This plate carries the three cutting spindles of a robotic mower, 1,500 a year, above wet grass. With x astern from the front spindle and y from the centre line, the outer spindles stand at x 153, y ±200; each has a 42 mm nose that passes down through the plate and four M6 bolts on a 58 mm radius, at 0°, 90°, 180° and 270° on the outer ones and 35° further round on the front one. Four M8 hangers at x −76 and 238, y ±92 hold it up by threaded bushes, 16 mm across and 20 mm high, that are welded on top of it, two ribs stand on it at y ±73 to 76, a 20 mm cross spar at x 64.5 to 84.5, with the outer rollers' 4 mm forks welded to its front face, and two 4 mm pivot lugs from x 60.5 and 97.5 between the ribs, and a plastic shell hangs below on M5 screws at (−100, ±30), (106, ±125) and (198, ±118). Each spindle weighs under 3 kg and sees 5 g.

Everything bolts or welds to one flat plate, so a laser-cut sheet is enough, and one cut sets the spindles' spacing. Ribs and spar give the stiffness, which lets the sheet be 3 mm thick.

The outline follows the loads: 216 mm wide round the front spindle, 544 mm across the outer two. An outer spindle pulls with at most 3 × 5 × 9.81 = 150 N, 90 mm outside the root of its wing. That root is about 190 mm wide, so even without the spar the stress is 150 × 90 / (190 × 3² / 6) = 47 MPa. S355 leaves ample margin.

The noses get 42.6 mm holes, the spindle bolts 6.6 and the shell's screws 5.5. The hanger holes are 9 mm, so the M8 studs, which end 4 mm above the plate, can run down into them as the deck is levelled. At the front two the shell's top lies right under the plate, so there a stud can go down 7 mm and no further. A window of 108 × 118 mm between the ribs, where nothing is fixed, saves 0.3 kg. The plate is powder-coated after welding.

CAD program (OpenSCAD, mm):

```openscad
// Deck plate. Its top is at z 99, and the front spindle's axis at x -168.

$fn = 96;

SIDES = [-1, 1];
FORK_T = 4;
YOKE_X = -87;
YOKE_SIDE = 30;
HANGER_REACH = 157;
HANGER_Y = 92;
CARRIER_X = [YOKE_X - HANGER_REACH, YOKE_X + HANGER_REACH];
DISCS = [[-15, -200], [-168, 0], [-15, 200]];
DECK_X = [-285, 84];
DECK_Z = 99;
DECK_T = 3;
SHELL_SCREWS = [for (p = [[-268, 30], [-62, 125], [30, 118]], s = SIDES) [p[0], s * p[1]]];
RIB_Y = 73;
SPINDLE_EAR_R = 58;
SPINDLE_TURNS = [45, 80, -135];

LUG_T = 4;
LUG_GAP = YOKE_SIDE + 3;
LUG_X = [YOKE_X - LUG_GAP / 2 - LUG_T, YOKE_X + LUG_GAP / 2];
NOSE_D = 42;
SPAR_X = LUG_X[0] + LUG_T;  // the spar's front face

front = DECK_X[0];
rear = DECK_X[1];
wing = SPAR_X - FORK_T - 2;
edge = HANGER_Y + 16;

function xy(p) = [p[0], p[1]];
function unit(v) = v / norm(v);

// The arc that rounds corner p, between its neighbours a and b.
function corner(a, p, b, r) =
    let (
        u = unit(a - p),
        v = unit(b - p),
        half = acos(u * v) / 2,
        centre = p + unit(u + v) * r / sin(half),
        spoke = p + u * r / tan(half) - centre,
        start = atan2(spoke[1], spoke[0]),
        sweep = -sign(cross(u, v)) * (180 - 2 * half),
        n = ceil($fn * abs(sweep) / 360)
    )
    [for (i = [0 : n]) centre + r * [cos(start + sweep * i / n), sin(start + sweep * i / n)]];

// A closed polygon. Its corners are rounded by each point's third value.
module outline(points) {
    n = len(points);
    polygon([
        for (i = [0 : n - 1])
            each corner(xy(points[(i + n - 1) % n]), xy(points[i]), xy(points[(i + 1) % n]), points[i][2])
    ]);
}

// A whole outline from its right half, which runs from the nose to the tail.
function both(half) = concat(
    [for (p = half) [p[0], -p[1], p[2]]],
    [for (i = [len(half) - 1 : -1 : 0]) half[i]]
);

// A hole down from the deck's top.
module drill(d, depth = 20, clear = 1) {
    translate([0, 0, DECK_Z - depth])
        cylinder(d = d, h = depth + clear);
}

module window(r = 14) {
    x0 = -48;
    x1 = rear - 24;
    y = RIB_Y - 14;
    offset(r = r) offset(delta = -r)
        translate([x0, -y])
            square([x1 - x0, 2 * y]);
}

difference() {
    translate([0, 0, DECK_Z - DECK_T])
        linear_extrude(height = DECK_T)
            difference() {
                outline(both([
                    [front, edge, 20],
                    [wing, edge, 20],
                    [wing, 272, 10],
                    [14, 272, 20],
                    [58, 226, 20],
                    [58, 136, 20],
                    [rear, edge + 2, 12]
                ]));
                window();
            }

    // spindle noses, each with its bolt circle
    for (i = [0 : len(DISCS) - 1])
        translate(DISCS[i]) {
            drill(NOSE_D + 0.6);
            for (k = [0 : 3])
                rotate(SPINDLE_TURNS[i] + 45 + 90 * k)
                    translate([SPINDLE_EAR_R, 0])
                        drill(6.6);
        }

    // hangers
    for (x = CARRIER_X, s = SIDES)
        translate([x, s * HANGER_Y])
            drill(9);

    // shell screws
    for (p = SHELL_SCREWS)
        translate(p)
            drill(5.5);
}
```
